- One of two columns that hold up the front of a haul truck's equipment deck.
- Foot: on top of a 300 × 300 box beam that runs across the truck. Its wall is 12 and its corners are rounded to 24. Take the beam's top as height 0.
- Head: a seat plate 460 across the truck and 300 along it, with its underside at 2660. Its centre is 60 inboard of the column's.
- A 10 mm shield plate lies against the column's front face, which is flush with the beam's front.
- Loads at the head: 120 kN down in a pothole, and 20 kN sideways in any direction from braking and cornering.
- Outdoors, with mud and stones.
- 80 a year.

Sideways load decides this column, not weight. 20 kN at 2.66 m gives 53 kN m at the foot. A square tube is equally stiff both ways, which suits a load from any direction, and gives the shield a flat face to be welded to.

I choose 250 × 250 × 10 in S355. Its section modulus is about 0.71 million mm³, so bending gives 75 MPa. The 120 kN adds 13 MPa, and its 60 mm offset about 10. A diagonal load raises the bending at a corner to about 100. The sum is then near 125 MPa, about a third of yield, which leaves room for the welds at the foot.

The 250 width lies within the 300 beam, flush at its front, and leaves 25 of the seat behind for welding, and 15 in front of the shield. The tube is sawn square to 2660.

The front wall doesn't touch the beam: it hangs over the rounded corner, with a gap of 4.5 under its inner face and 24 under its outer one. A plain sawn foot would leave the weld there nothing to close against. So the column has a 15 × 15 backing bar, 200 long, tacked inside the front wall and level with the foot. The bar ends 25 behind the beam's front, just past the 24 of the rounding, so its rear edge rests on the flat and shuts the gap from behind. The gap is then filled with weld through the wall's full 10, flush with the beam's front, before the shield goes on.

CAD program (CadQuery, mm):

```python
"""Upright."""

import cadquery as cq

SEAT_Z = 4130
BUMPER_S = 300
UPRIGHT_S = 250
UPRIGHT_T = 10
BACKING_L, BACKING_S = 200, 15  # bar behind the weld that fills the gap over the beam's rounded corner
OUTRIGGER_Z = 1170


def hollow(w, h, wall, length, r=None):
    """Cold-formed rectangular tube, EN 10219; with r, its corners' radius, a hot-finished one."""
    r = r or 2 * wall
    outer = cq.Workplane("XY").rect(w, h).extrude(length).edges("|Z").fillet(r)
    inner = cq.Workplane("XY").rect(w - 2 * wall, h - 2 * wall).extrude(length).edges("|Z").fillet(r - wall)
    return outer.cut(inner)


UPRIGHT_FOOT_Z = OUTRIGGER_Z + BUMPER_S
length = SEAT_Z - UPRIGHT_FOOT_Z

backing = (
    cq.Workplane("XY")
    .box(BACKING_L, BACKING_S, BACKING_S, centered=(True, False, False))
    .translate((0, UPRIGHT_T - UPRIGHT_S / 2, 0))  # inside the front wall, which faces -y
)

result = hollow(UPRIGHT_S, UPRIGHT_S, UPRIGHT_T, length).union(backing)
```
